We need an opaque ground for laser codes on a clear PP freezer tube: a 2D code 3 mm square underneath, and a field of 30 x 7 mm on the side. It must never come off between -196 and 121 °C, or when wiped with ethanol.

It lies flush in the tube's outline. Heights from the underside:
- foot 6.0 mm diameter, 6.2 at 5.2
- barrel 7.4 mm at 5.2, 8.1 at 43
- collar 8.9 mm, 43 to 44.1; the cap lands on its top face, which stays clear tube

Inside, the well's floor is at 1.3; the bore is 4.2 mm at 5.5, 5.4 at 6.9 and 6.1 at 45.9. Leave the tube 0.6 mm of wall. Its gate mark, 1.4 mm across and 0.1 high, stands under the foot's centre.

The rack needs a rib on your centre line: 1.0 mm wide, crest at 7.2 to 7.3 mm diameter, 64° point starting at 1.3. Yearly need: 5 million.

A label would depend on glue in deep cold, so the ground is a second injection shot of white, laser-markable medical PP, which fuses to the PP tube.

One moulding serves both codes. A disc 0.6 mm thick closes the foot and leaves 0.7 mm under the well. With its edge rounded by 0.4 mm, the flat is 5.2 mm across, and the code's diagonal is 4.2 mm. A shallow recess in its upper face clears the gate mark.

From the disc a strap 75° wide runs up the foot, carries the pointed rib and feeds the side panel. The panel spans 125°, which is 8.1 mm around the barrel's narrow end, and gives a field about 37 mm long. At 0.35 mm thick it leaves the tube just over 0.6 mm. It ends at 43.7, so the top 0.4 mm of the collar stays whole for the cap.

The part in build123d (millimetres):

```python
"""Code panel."""

from build123d import *

EDGE = 0.2
BASE_D, FOOT_D, FOOT_H, BASE_EDGE = 6.0, 6.2, 5.2, 0.4
RIB_LOW_D = 7.2
RIB_TOP_D = 7.3
RIB_W = 1.0
RIB_Z = 1.3
RIB_RAMP = 0.9
RIB_POINT, RIB_TIP_R = 0.8, 0.15
BARREL_LOW_D, BARREL_TOP_D = 7.4, 8.1
COLLAR_D, COLLAR_Z, COLLAR_H = 8.9, 43, 1.1  # the most that the 9 mm pitch of an SBS 96 rack takes
LIP = 0.1
DISC_H, STRAP_ARC, PANEL_ARC, PANEL_H = 1.1, 75, 125, 43.7  # it ends under the collar's top, on which the cap stops
SKIN, DISC_T = 0.35, 0.6  # leaves the tube 0.6 or more under the panel
GATE_MARK_D, GATE_MARK_H = 1.4, 0.1  # the tube's gate mark, which the disc covers
NECK_Z = COLLAR_Z + COLLAR_H
UP = (Align.CENTER, Align.CENTER, Align.MIN)


def corners(sketch, *points):
    """The sketch's vertices at these (radius, height) points."""
    return [sketch.vertices().sort_by_distance((r, z, 0))[0] for r, z in points]


def body_section(inset=0, base_z=0):
    """Half section from the code face to the collar's top; with an inset, that of the panel's bed."""
    base = (BASE_D / 2 - inset, base_z)
    steps = [(d / 2 - inset, z + inset) for d, z in ((FOOT_D, FOOT_H), (BARREL_LOW_D, FOOT_H), (BARREL_TOP_D, COLLAR_Z), (COLLAR_D, COLLAR_Z))]
    with BuildSketch() as section:
        Polygon((0, base_z), base, *steps, (COLLAR_D / 2 - inset, NECK_Z), (0, NECK_Z), align=None)
        fillet(corners(section, base), BASE_EDGE)
        fillet(corners(section, *steps), EDGE)
    return section.sketch


def foot_rib():
    """Its lower end is pointed, and ramps out to the crest like a prow."""
    root, top, side = (BASE_D - SKIN) / 2, FOOT_H + EDGE, RIB_W / 2
    point = (-side, RIB_Z + RIB_POINT), (0, RIB_Z), (side, RIB_Z + RIB_POINT)
    ramp = Vector(RIB_LOW_D / 2 - root, 0, RIB_RAMP)
    with BuildPart() as rib:
        with BuildSketch(Plane.YZ.offset(root)) as plan:
            Polygon(*point, (side, top), (-side, top), align=None)
            fillet(corners(plan, *point), RIB_TIP_R)
        extrude(amount=2 * ramp.length, dir=ramp)
        Cone(RIB_LOW_D / 2, RIB_TOP_D / 2, top, align=UP, mode=Mode.INTERSECT)
        crest = rib.faces().filter_by(GeomType.CONE)[0]
        fillet(crest.edges().sort_by(Axis.Z)[:-1], LIP)
    return rib.part


def second_shot():
    """All that the white compound takes of the tube's outer shape."""
    with BuildSketch() as skin:
        add(body_section())
        add(body_section(SKIN, DISC_T), mode=Mode.SUBTRACT)
    with BuildPart() as panel:
        # Cupped disc, strap and side panel: how far round, from which radius, up to which height
        for arc, radius, height in ((360, 0, DISC_H), (STRAP_ARC, 0, PANEL_H), (PANEL_ARC, BARREL_LOW_D / 2 - SKIN, PANEL_H)):
            with BuildSketch(Plane.XZ.rotated((0, 0, -arc / 2))):
                add(skin.sketch)
                with Locations((radius, 0)):
                    Rectangle(COLLAR_D, height, align=Align.MIN, mode=Mode.INTERSECT)
            revolve(axis=Axis.Z, revolution_arc=arc)
        add(foot_rib())
    return panel.part


def gate_mark():
    with BuildPart() as mark:
        with BuildSketch(Plane.XY.offset(DISC_T)):
            Circle(GATE_MARK_D / 2)
        extrude(amount=-GATE_MARK_H)
    return mark.part


with BuildPart() as panel:
    add(second_shot())
    add(gate_mark(), mode=Mode.SUBTRACT)

result = panel.part
```
